Inside an indoor delivery robot, four posts and two 20 x 40 mm blocks of the same length hold an upper plate over the base plate; we need 1,200 posts a year. Measured from the floor and the robot's centre, the base plate's top is at 128 mm and the upper plate's underside at 293 mm, with the posts at x ±150, y ±135 and the blocks at x ±112, y -85. The base plate is 6 mm thick with a 6.6 mm hole under each post, and the upper plate is 5 mm thick with a countersunk M6 hole above it. Cabinet and goods weigh about 750 N; a bump may double that and put half of it on one post, and a guest may push the cabinet sideways with 100 N.

The two plate faces fix the length at 165 mm. What matters is that all four posts are equally long, and as long as the two blocks, so that the upper plate lies flat. I cut them from 16 mm round 6061-T6 bar, face both ends and tap them M6, which needs no special tool.

Strength is no issue. The thread leaves 173 mm² of section, so 750 N makes 4.3 MPa. Sway decides more: with its ends held flat, a 16 mm post resists with about 590 N per millimetre, so four of them, even without the blocks, move less than 0.1 mm under a 100 N push. The diameter also leaves 5 mm of metal round the thread and a broad seat for the plates.

The threads are 14 mm deep. An M6 x 16 screw enters 10 mm through the base plate and 11 mm through the upper one, so neither bottoms. Chamfers of 0.8 mm take the burr off the ends.

CAD program (FreeCAD, mm):

```python
"""Chassis post, drawn upright about its own axis; z = 0 is its lower end, which stands on the base plate 128 above the floor."""

import FreeCAD as App
import Part
from FreeCAD import Vector

PITCH = {3: 0.5, 4: 0.7, 5: 0.8, 6: 1.0}  # ISO 261 coarse
EDGE = 0.8
POST_THREAD = (6, 14)
WALL = 4
SLOT_Z0 = 302
BASE_Z = 122
BASE_T = 6
BASE_TOP = BASE_Z + BASE_T
PLATE_T = 5
CHASSIS_TOP = SLOT_Z0 - WALL
CHASSIS_Z = CHASSIS_TOP - PLATE_T
POST_D, POST_L = 16, CHASSIS_Z - BASE_TOP


def hole(part, place, direction, diameter, depth):
    return part.cut(Part.makeCylinder(diameter / 2, depth, place, direction))


def tapped(part, place, direction, thread, depth):
    """Blind threads, drilled three pitches deeper."""
    part = hole(part, place, direction, thread, depth)
    return hole(part, place, direction, thread - PITCH[thread], depth + 3 * PITCH[thread])


def pillar(diameter, length, thread, depth):
    rod = Part.makeCylinder(diameter / 2, length)
    rims = [e for e in rod.Edges if isinstance(e.Curve, Part.Circle)]
    rod = rod.makeChamfer(EDGE, rims)
    rod = tapped(rod, Vector(0, 0, 0), Vector(0, 0, 1), thread, depth)
    return tapped(rod, Vector(0, 0, length), Vector(0, 0, -1), thread, depth)


result = pillar(POST_D, POST_L, *POST_THREAD)
Part.show(result)
```
